A small model submarine floats or sinks by a couple of hundred grams, so its weight must be set in steps of about 25 g. Please design the piece that makes one step.

The pieces stack on M6 studs in open, round pockets in the keel. A pocket is 33 mm across at its floor and 20.5 mm deep; the stud stands 24.5 mm above the floor, and a locknut up to 8 mm high closes the stack. Each pocket must take up to four pieces. Four also go on an M6 screw in the bow, between fences 43 mm apart, to match a 100 g camera when none is carried.

They lie in chlorinated or lake water, and staff shift them by hand. There are 12 in a boat and 3,000 boats a year, so 36,000 pieces.

Steps of 25 g, four to a pocket and 36,000 a year point to a plain steel disc, blanked and pierced in one stroke. Mild steel is cheap and dense enough, and safer to handle than lead.

The disc is 32 mm across, which leaves 1 mm on diameter in the pocket. It is 4 mm thick with a 6.6 mm hole: π/4 × (32² − 6.6²) × 4 = 3,080 mm³, or 24 g. Four make 97 g, close to the camera.

Four discs stand 16 mm high. With a nut of up to 8 mm that is 24 mm at most, inside the stud's 24.5.

The hole clears M6 by 0.6 mm, and is wider than the sheet is thick, which spares the punch. Tumbling takes off the burr, so that discs lie flat and don't cut fingers. Then they get 20 µm of zinc against the water.

CAD program (CadQuery, mm):

```python
"""Trim weight."""

import cadquery as cq

TRIM_D = 32
TRIM_T = 4
TRIM_BORE = 6.6

result = (
    cq.Workplane("XY")
    .circle(TRIM_D / 2)
    .circle(TRIM_BORE / 2)
    .extrude(TRIM_T)
)
```
